Two upright steel columns carry the seat frame of a ride-on machine, and this part closes the top of one and takes the frame's bolts. Take the column's centre as datum; the column is a 50.8 mm square tube with a 3 mm wall. Two M8 bolts come down through a seat rail, 14 mm inboard of the centre, one 70 mm ahead of it and one 2 mm behind. Their lower ends cannot be reached with a spanner.

An adult in the middle of the footrest puts 575 N on each column, 312 mm ahead of the centre; at its very end, up to 860 N on one. Plastic shells are lowered over the part through an opening that reaches 90 mm ahead, 32 behind, 29 inboard and 28 outboard. The machine has a left and a right column; 400 pieces are needed a year.

With no access from below, the threads must be in the part itself, so it is a thick S235 plate, tapped M8 and welded on the column.

It is 50.8 mm wide like the column and 112 mm long, reaching 86 mm ahead of the centre to get under the front bolt. If the rail levers about the front edge, the rear bolt pulls 575 × 226 / 88 = 1,480 N. The edge then presses down with 2,050 N, 60.6 mm ahead of the column's wall: 124 N m on 769 mm³, or 162 MPa. A 7.94 mm plate would come to 233 MPa, so it is 9.53 mm. At 860 N it reaches 242 MPa, just past yield: to be tested.

There are four tapped holes, mirrored about the long centreline, though each column uses two. One piece then serves left and right either way up; with two holes it would have to be turned over for one side. It is laser-cut, drilled and tapped, and its threads are masked for coating.

The model, in FreeCAD:

```python
"""Column cap, its underside on z = 0. The column's centre is at x = 0, y = 20, and -y is ahead."""

import FreeCAD as App
import Part
from FreeCAD import Vector

SIDES = (1, -1)
HEAVY = 9.53
WIDE = 50.8
COLUMN_X = 212


def holes(points, d, t):
    """Through holes in a flat piece that lies on z = 0."""
    return [Part.makeCylinder(d / 2, t + 2, Vector(u, v, -1)) for u, v in points]


def grid(du, dv, centre=(0, 0)):
    return [(centre[0] + a * du / 2, centre[1] + b * dv / 2) for a in SIDES for b in SIDES]


CAP_Y = (-66, 46)
CAP_BOLTS = [(side * 198, y) for side in SIDES for y in (-50, 22)]
COLUMN_CAP_CUTS = holes(grid(2 * (COLUMN_X - CAP_BOLTS[0][0]), CAP_BOLTS[1][1] - CAP_BOLTS[0][1], (0, (CAP_BOLTS[0][1] + CAP_BOLTS[1][1]) / 2)), 8, HEAVY)

blank = Part.makeBox(WIDE, CAP_Y[1] - CAP_Y[0], HEAVY, Vector(-WIDE / 2, CAP_Y[0], 0))
corners = [e for e in blank.Edges if e.BoundBox.ZLength > HEAVY / 2]
blank = blank.makeFillet(3, corners)

result = blank.cut(COLUMN_CAP_CUTS)
Part.show(result)
```
